Two batteries and eight motor controllers of an electric aircraft meet on a pair of these conductors, one for each pole. From the middle of its length, each rests on two insulators with M6 threads, 36 mm to either side. Controller terminals are bolted on at 56, 76, 96 and 116 mm on both sides, and a battery terminal at 138 mm, all with M6 screws from above and no access below. Fuse bodies hang below the contact face from 12 mm either side of the centre line. If one battery fails, the other feeds 430 A in at one end; bursts reach 745 A for seconds. The case is sealed, and 100 conductors are needed a year.

The current sets the section. Flat copper of 20 × 6 mm keeps (20 - 6) × 6 = 84 mm² beside a terminal hole, so 430 A makes 5.1 A/mm², and a 745 A burst 8.9 A/mm² for seconds. The 20 mm width also leaves 2 mm to the fuse bodies on each side.

Nobody can hold a nut underneath, so the ten terminal holes are tapped M6 through the full 6 mm. The two holes over the insulators are 6.6 mm clearance holes, because their threads are in the insulators.

The bar is 296 mm long, which leaves 10 mm beyond the last terminal's centre. The pattern is symmetrical, so one piece serves both poles and can't be fitted the wrong way round.

It is sawn from flat bar, drilled and tapped, then tinned to keep the contact faces from oxidising.

The model, in build123d:

```python
"""Busbar."""

from build123d import *

Z = Vector(0, 0, 1)
LEFT, RIGHT = -1, 1
SIDES = {LEFT: "Left", RIGHT: "Right"}
FOOT = (Align.CENTER, Align.CENTER, Align.MIN)
CLEAR = {3: 3.4, 4: 4.5, 5: 5.5, 6: 6.6, 8: 9}
BUS_WIDTH = 20
BUS_T = 6
BUS_LENGTH = 296
INSULATOR_Y = 36
FEED_Y, MAIN_Y = (56, 76, 96, 116), (166, 138)  # y of the controller terminals; the battery terminal is at 138, and 166 isn't on this bar


def cut_hole(at, way, d, depth):
    add(Solid.make_cylinder(d / 2, depth, Plane(Vector(at), z_dir=Vector(way))), mode=Mode.SUBTRACT)


BUS_HOLES = [side * y for side in SIDES for y in (*FEED_Y, MAIN_Y[1])]

with BuildPart() as part:
    Box(BUS_WIDTH, BUS_LENGTH, BUS_T, align=FOOT)
    for y, d in [(y, 6) for y in BUS_HOLES] + [(side * INSULATOR_Y, CLEAR[6]) for side in SIDES]:
        cut_hole((0, y, 0), Z, d, BUS_T)

result = part.part
```
